A folding workbench stands on two front legs, and its top rides on posts that slide inside them. Heights are measured along the leg from the floor.

- The post is 22 mm square and must slide freely down to 70.
- The leg stands in a foot whose seat is at 9. A welded sleeve, 25.8 mm between its cheeks, holds the leg from 415 to 470.
- An M10 locking screw enters from the side at 441.
- An 8 mm snap button in the post's rear face must catch at seven heights, from 82 upwards at 48 pitch.
- A step with 6.6 mm holes is fixed to the front face at 54 and 131.
- At the highest setting the post ends at 358 and brings 180 Nm of bending and 500 N down.
- Garage use; 100,000 a year.

The post decides the section. A 25 mm square tube with 1.2 mm walls has a 22.6 mm bore, which leaves 0.3 mm a side, and it fits the sleeve. The raised inner seam of ordinary welded tube could fill that gap and jam the post, so the leg is cut from sized precision tube with the inner seam scarfed flush.

At full height the post's end pushes sideways with 180 Nm / 112 mm = 1.6 kN. At the sleeve's lower edge, 57 mm higher, the leg sees 92 Nm from this, or about 112 MPa. S235 carries that and welds well.

The tube is sawn square at 9 and 470 and drilled in a jig. The lower step hole goes right through at 6.6 mm, since the post's lowest setting ends above it, at 70. The upper one lies in the post's path, so only the front wall is opened, 8 mm wide, for the pilot of a weld nut that sits outside. The button holes are 8.3 mm and pierce the rear wall only. An 11 mm cross hole clears the locking screw. Powder coat follows welding.

The part in OpenSCAD (millimetres):

```openscad
// Front leg.

$fn = 96;

M6_HOLE = 6.6;
LEG = 25;
TUBE_R = 2.5;
LEG_WALL = 1.2;
LEG_FOOT = 9;
LEG_TOP = 470;
LOCK_AT = 441;
LOCK_HOLE = 11;
BUTTON_HOLE = 8.3;
WELD_NUT_HOLE = 8;
HEIGHT_PITCH = 48;
HEIGHTS = [0:6];
BUTTON_AT = 82;
STEP_BOLTS = [54, 131];

eps = 0.1;

module rounded_rect(w, h, r) {
    offset(r = r)
        square([w - 2 * r, h - 2 * r], center = true);
}

module tube(w, h, wall, start, end) {
    translate([0, 0, start])
        linear_extrude(height = end - start)
            difference() {
                rounded_rect(w, h, TUBE_R);
                rounded_rect(w - 2 * wall, h - 2 * wall, TUBE_R - wall);
            }
}

module step_hole() {
    translate([0, 0, STEP_BOLTS[0]])
        rotate([90, 0, 0])
            cylinder(d = M6_HOLE, h = 2 * LEG, center = true);
}

// under a weld nut, so that the bore stays free for the post
module weld_nut_hole() {
    translate([0, 0, STEP_BOLTS[1]])
        rotate([90, 0, 0])
            cylinder(d = WELD_NUT_HOLE, h = LEG / 2 + eps);
}

module lock_hole() {
    translate([0, 0, LOCK_AT])
        rotate([0, 90, 0])
            cylinder(d = LOCK_HOLE, h = 2 * LEG, center = true);
}

// in the rear wall, for the post's button
module button_holes() {
    for (k = HEIGHTS)
        translate([0, 0, BUTTON_AT + k * HEIGHT_PITCH])
            rotate([-90, 0, 0])
                cylinder(d = BUTTON_HOLE, h = LEG / 2 + eps);
}

difference() {
    tube(LEG, LEG, LEG_WALL, LEG_FOOT, LEG_TOP);
    step_hole();
    weld_nut_hole();
    lock_hole();
    button_holes();
}
```
